In a spray bottle's head, a pair of PP cams with a radius of 10 presses this part down, and it drives the pump piston 5.2 deep. Measure up from its lower end. That end sits in the piston's 6.9 socket, 7 deep, with ring grooves 1.9 and 5.4 up, and must also pull the piston back. A fixed deck with an 8 hole lies 8 to 9.8 up at rest. The return spring, 10.4 outside and 8.4 inside, ends 37.8 up and pushes with 19 to 24 N. The cams bear 72.9 up, 9.1 to 11.7 to each side, with 133 N in all, and wander 1.5 fore and aft. Two fixed walls, 14.5 apart inside at their top and 14.1 at 58.1 up, have upright slots 5.2 wide from there upward to guide it. Life is 10,000 strokes; 2,000,000 parts a year.

Acetal slides well on the PP cams and is stiff enough for a slender push rod. The part is injection-moulded, and a solid rod of 7 would sink and cool slowly, so the stem is a cross of ribs up to 1.8 thick. Its section is about 19 mm², which 133 N loads to 7 MPa.

The lower end carries two short discs of 7.0, a 0.1 press in the socket, each with a 0.12 ring barb. These pull the piston up on the return. A flange of 11.4 takes the spring's end, and the stem below it runs free inside the coil.

At the top a flat head, 23.6 long, 5 wide and 1.8 thick, reaches out under both cams. Its width keeps the wandering contact well inside the edges, and it runs in the slots with 0.2 of play. Gussets, 9 high with the head's own 1.8, carry the load from the head's ends into the stem.

The part in CadQuery (millimetres):

```python
"""Plunger. Its origin is the end of the button that is pressed into the piston."""

from math import cos, radians, sin, tan
import cadquery as cq

DRAFT = 0.6
SLOPE = tan(radians(DRAFT))
PLAY = 0.2  # between moulded faces that pass each other
RING = 0.12  # height of the ring barbs that keep press fits from working loose
LIP_Z = 111.5
GASKET_T = 1.5
GASKET_SQUEEZE = 0.5
PUMP_Y = 3
PISTON_H = 8.5
PISTON_WALL = 1.5
BUTTON_BARBS = (1.9, 5.4)  # from the end of the plunger
FLANGE_T = 2.6
SEAL_Z = LIP_Z + GASKET_T - GASKET_SQUEEZE
DECK_Z = SEAL_Z + FLANGE_T  # underside of the housing's deck, against which the bottle's neck clamps the pump body's flange
SEAT_Z = DECK_Z + 1.8  # its top, where the return spring stands
PISTON_Z = DECK_Z - 1 - PISTON_H  # at rest the piston stays clear of the deck, so that its barbs bear no load
STEM_D = 7
STEM_RIB = 1.8
RETURN_L = 28
PIVOT_Y = 15.5
PIVOT_Z = 184
PIN_SPAN = 23.6
SWING = 24
CAM_R, CAM_ARM, CAM_RISE = 10, PIVOT_Y - PUMP_Y, 3.5  # its centre lies before and above the pivot at half stroke
HEAD_W, HEAD_T, GUSSET_H = 5, 1.8, 9  # of the plunger
TILT = radians(SWING / 2)  # from rest to half stroke
STROKE = 2 * CAM_ARM * sin(TILT)
HEAD_Z = PIVOT_Z + STROKE / 2 + CAM_RISE * cos(TILT) - CAM_R
BUTTON_Z = PISTON_Z + PISTON_WALL
TOWER_W = 17.7
TOWER_WALL = 1.6


def mirrored(*corners):
    """The corners of an outline from those of its right half."""
    return [*corners, *[(-u, v) for u, v in corners[::-1] if u]]


def turn(*profile):
    """Revolves (radius, height) corners about the Z axis."""
    return cq.Workplane("XZ").polyline(profile).close().revolve(360, (0, 0, 0), (0, 1, 0))


def barb(d, crest):
    """The ring barb on a plug of diameter d; the flank that holds lies upwards, at 30 degrees to strip"""
    root, tip = d / 2 - 0.2, d / 2 + RING
    return turn((root, crest - 1.9), (tip - 0.02, crest - 0.4), (tip, crest), (root, crest + 0.55))


r, rib, seat, top = STEM_D / 2, STEM_RIB / 2, SEAT_Z + RETURN_L - BUTTON_Z, HEAD_Z - BUTTON_Z
flange, neck, end, under = r + 2.2, TOWER_W / 2 - TOWER_WALL - 2 * PLAY, PIN_SPAN / 2, top - HEAD_T

blade = mirrored((r - 0.25, 1), (r - 0.25, seat + 1), (flange - 0.5, seat + 1), (neck, top - GUSSET_H), (end, under - 1), (end, under + 1))
plunger = cq.Workplane("XZ").polyline(blade).close().extrude(rib, both=True)

for crest in BUTTON_BARBS:
    button = turn((0, crest - 1.9), (r - 0.3, crest - 1.9), (r, crest - 1.4), (r, crest + 0.55), (0, crest + 0.55))
    plunger = plunger.union(button).union(barb(STEM_D, crest))

for foot, tip, reach in ((1, seat + 1, r - 0.25), (seat + 1, under, flange - 0.7)):  # ribs against buckling
    section = mirrored((rib - 0.12, -reach), (rib - 0.05, 0), (rib - 0.12, reach))
    plunger = plunger.union(cq.Workplane("XY", origin=(0, 0, foot)).polyline(section).close().extrude(tip - foot))

plunger = plunger.union(turn((0, seat - 0.1), (flange, seat + 0.02), (flange, seat + 1.6), (0, seat + 1.8)))

# the flat head, on which the trigger's cams bear
half, lean = HEAD_W / 2, SLOPE * HEAD_W / 2
head = (
    cq.Workplane("YZ")
    .polyline([(-half, under), (half, under), (half, top - lean), (-half, top + lean)])
    .close()
    .extrude(end, both=True)
)

result = plunger.union(head)
```
